The sloping front cover of a laboratory instrument lifts off for service. Its lower lip needs a ledge to lie on, and two hooks on the cover need something to catch under. This part provides both, behind the cabinet's front wall.

Sizes in mm, from the front's outer face (y), the cabinet's underside (h) and its middle (x):

- Front wall: 1.5 thick, top edge at h 316.2. An opening in it begins below h 284.
- Cover's lip: rests at h 316.2 and reaches back to y 16.
- Hooks: 1.5 thick, outer faces at x ±228.5. With the cover home, their upper edges are at h 314.0 from y 12.5 to 17.5, where each hook turns up; ahead of that a sloped tip reaches to y 8.5.
- Side caps of the cabinet, welded on after this part: their flanges face each other at x ±230. The flanges' lower edges slope from h 320 at y 0 to h 310 at y 17.
- The cover slides 10 forward to engage, so the way in from behind must be free.
- Load: 35 N downwards: half of a 4 kg cover, and 15 N from a hand that pushes on its sloping front.
- The part stays in the cabinet for good, in a dry room.

Yearly need: 200.

A ledge and a face to fix it by make an angle, folded from 1.5 mm DC01 with legs of 15 mm. The upright leg lies behind the front wall, and about 12 mm of it is flat for spot welds, so no screw shows outside. It ends 17 mm above the opening.

The hooks set the other leg. Only 2.2 mm lies between the lip's seat and the hooks, so 1.5 mm sheet leaves 0.7 mm of play for coating and folding errors. The leg's rear edge comes to y 16.5. That supports the whole lip, lets each hook reach 8 mm under it, and stays 1 mm short of where the hook turns up.

The length is 459 mm. The hooks sit almost at the cover's edges, and a much shorter sill could miss them. But 460 mm would fill the whole width between the side caps' flanges and leave no clearance, so a sill cut slightly long would push the caps out of place. 459 mm leaves 0.5 mm at each end, and still reaches 1 mm past the hooks' outer faces. The load of 35 N is spread along that length and decides nothing. The angle is powder-coated with the welded body.

CAD program (OpenSCAD, mm):

```openscad
// Sill. Angle behind the cabinet's front wall, flush with its top edge.
// The origin is the middle of the angle's outer corner, at y 1.5 and h 316.2 in the cabinet; x runs along it, y back, z up.

$fn = 96;

CAB_W = 524;
CHEEK_W = 32;
SKIN_T = 1.5;
PANEL_W = CAB_W - 2 * CHEEK_W;  // between the side caps' flanges
END_GAP = 0.5;  // left free at each end, so that the sill can't push the caps apart
SILL_LEG = 15;

// Points on an arc about c, from angle a to angle b.
function arc(c, r, a, b, n = $fn / 4) =
    [for (i = [0:n]) let (w = a + (b - a) * i / n) c + r * [cos(w), sin(w)]];

// Section of bent sheet: two equal legs with the outer corner at the origin, the inside radius is t.
module folded(leg, t) {
    r = t;
    centre = [r + t, -r - t];
    polygon(concat(
        [[leg, 0]],
        arc(centre, r + t, 90, 180),
        [[0, -leg], [t, -leg]],
        arc(centre, r, 180, 90),
        [[leg, -t]]
    ));
}

rotate([90, 0, 90])
    linear_extrude(height = PANEL_W - 2 * END_GAP, center = true)
        folded(SILL_LEG, SKIN_T);
```
